Four of these hold down the top hatch of an outdoor drone, and crews work them with bare or gloved fingers, 240 pieces a year. Measured down from the top of the hatch's boss, the part passes a 4.8 mm hole, with a recess 7.8 mm wide and 1.15 mm deep at the top for a 4 x 1.5 mm O-ring, and reaches an M4 rivet nut whose thread runs from 13.5 to 18 mm. Once unscrewed it must stay in the hatch, which is then lifted by it; a DIN 6799 washer for a 3.2 mm neck lies in a pocket 0.8 mm deep in the boss's underside, 7 mm down.

Fingers, rain and a small thread decide this piece. I turn it from stainless 303, which cuts freely and needs no coating.

The M4 thread covers only the last 5.5 mm of the 18 mm shank. Above it the shank is necked to 3.2 mm for the retaining washer. The catch can rise about 5.7 mm before its thread meets the washer, and it leaves the nut after 4.5 mm, so it comes free and stays captive.

Just under the head, 1.5 mm of shank stays at 4 mm to carry the O-ring. The recess squeezes the ring by 0.35 mm, which seals the hole and adds friction against shaking loose.

The head is a 9 mm stem, 9 mm high, that lifts the grip clear of the hatch. On top is a 13.5 mm disc, 4 mm thick, with two milled flats 9 mm apart for finger and thumb.

The model, in FreeCAD:

```python
"""Catch."""

import FreeCAD as App
import Part
from FreeCAD import Vector

CATCH_NECK_D = 3.2
CATCH_COLLAR = 1.5
CATCH_THREAD, CATCH_L, CATCH_STEM_D, CATCH_STEM_H, CATCH_WING_D, CATCH_WING_W, CATCH_WING_H = 4, 18, 9, 9, 13.5, 9, 4
CATCH_TOP = CATCH_STEM_H + CATCH_WING_H
CATCH_THREAD_L = 5.5
CATCH_NECK = (CATCH_THREAD_L - CATCH_L, -CATCH_COLLAR)
CATCH_OUTSIDE = (
    (CATCH_THREAD - 1, -CATCH_L), (CATCH_THREAD, 0.5 - CATCH_L), (CATCH_THREAD, CATCH_NECK[0]), (CATCH_NECK_D, CATCH_NECK[0]), (CATCH_NECK_D, CATCH_NECK[1]), (CATCH_THREAD, CATCH_NECK[1]), (CATCH_THREAD, 0),
    (CATCH_STEM_D, 0), (CATCH_STEM_D, CATCH_STEM_H), (CATCH_WING_D, CATCH_STEM_H), (CATCH_WING_D, CATCH_TOP - 1), (CATCH_WING_D - 2, CATCH_TOP),
)


def section(outside):
    """Half of a turned piece's section, from its list of (diameter, z)."""
    inside = ((0, outside[0][1]), (0, outside[-1][1]))
    points = [Vector(d / 2, 0, z) for d, z in (*outside, *inside[::-1])]
    return Part.Face(Part.makePolygon(points + points[:1]))


catch = section(CATCH_OUTSIDE).revolve(Vector(0, 0, 0), Vector(0, 0, 1), 360)
# two flats for the fingers
flats = [
    Part.makeBox(CATCH_WING_D, CATCH_WING_W, CATCH_WING_H, Vector(-CATCH_WING_D / 2, y, CATCH_STEM_H))
    for y in (CATCH_WING_W / 2, -CATCH_WING_W * 3 / 2)
]
catch = catch.cut(flats)

result = catch
Part.show(result)
```
